Cables rise through the middle of a swivelling hub, and a ring of screws lies open right beside them. Cover those screws and give the cables a harmless edge. The hub's top is a flat steel plate, 188 mm across, with a 94 mm bore. Twelve M6 cap screws sit in 11 mm counterbores on a 116 mm circle, 30° apart, one of them at 0°, their heads below the surface. The plate may be tapped between or outside them. The vehicle's underside lies 8 mm above the plate and turns relative to it by up to 170° each way, so nothing may touch it. The cables, wrapped in bundles of 24 mm, lean on the bore's edge and twist as the hub turns. There is no other load. The cover must come off to reach the screws. We need 150 a year.

A flat ring does it, turned from C45 and parted off. It is 5 mm thick, which leaves 3 mm to the vehicle's underside.

The bore matches the hub's 94 mm, so there is no step for the cables to catch on. Its upper edge, where the bundles lean and rub as the hub turns, has a 3 mm radius that runs smoothly into the bore and the top face. A 1.5 mm chamfer would leave two corners of 135°, which can chafe through the wrap and into the cables. Below the radius, 2 mm of straight bore remain. The outside is 150 mm: the counterbores reach out to 127 mm, and the fixing screws need room beyond them.

Four M4 countersunk screws on a 135 mm circle hold it, with flush heads. I turn their pattern to 23°, which puts each one 7° from the nearest M6 screw. About 4.7 mm of steel then remains between the M4 thread and the counterbore.

The part in CadQuery (millimetres):

```python
"""Centre disc."""

import cadquery as cq

CLEARANCE = {3: 3.4, 4: 4.5, 5: 5.5, 6: 6.6, 8: 9, 10: 11, 12: 13.5}
SUNK_HEAD = 2.24  # ISO 10642: head over thread
EDGE = 0.5
CABLE_BORE = 94
CABLE_ROUND = 3  # radius of the edge that the cables lean on
DISC_D, DISC_T, DISC_CIRCLE, DISC_START = 150, 5, 135, 23
DISC_SCREW = 4


def make_centre_disc():
    return (
        cq.Workplane("XY")
        .circle(DISC_D / 2)
        .circle(CABLE_BORE / 2)
        .extrude(DISC_T)
        .faces(">Z")
        .edges(cq.selectors.RadiusNthSelector(-1))
        .chamfer(EDGE)
        .faces(">Z")
        .edges(cq.selectors.RadiusNthSelector(0))  # the bore's upper edge
        .fillet(CABLE_ROUND)
        .faces(">Z")
        .workplane(origin=(0, 0, DISC_T))
        .polarArray(DISC_CIRCLE / 2, DISC_START, 360, 4)
        .cskHole(CLEARANCE[DISC_SCREW], SUNK_HEAD * DISC_SCREW, 90)
    )


result = make_centre_disc()
```
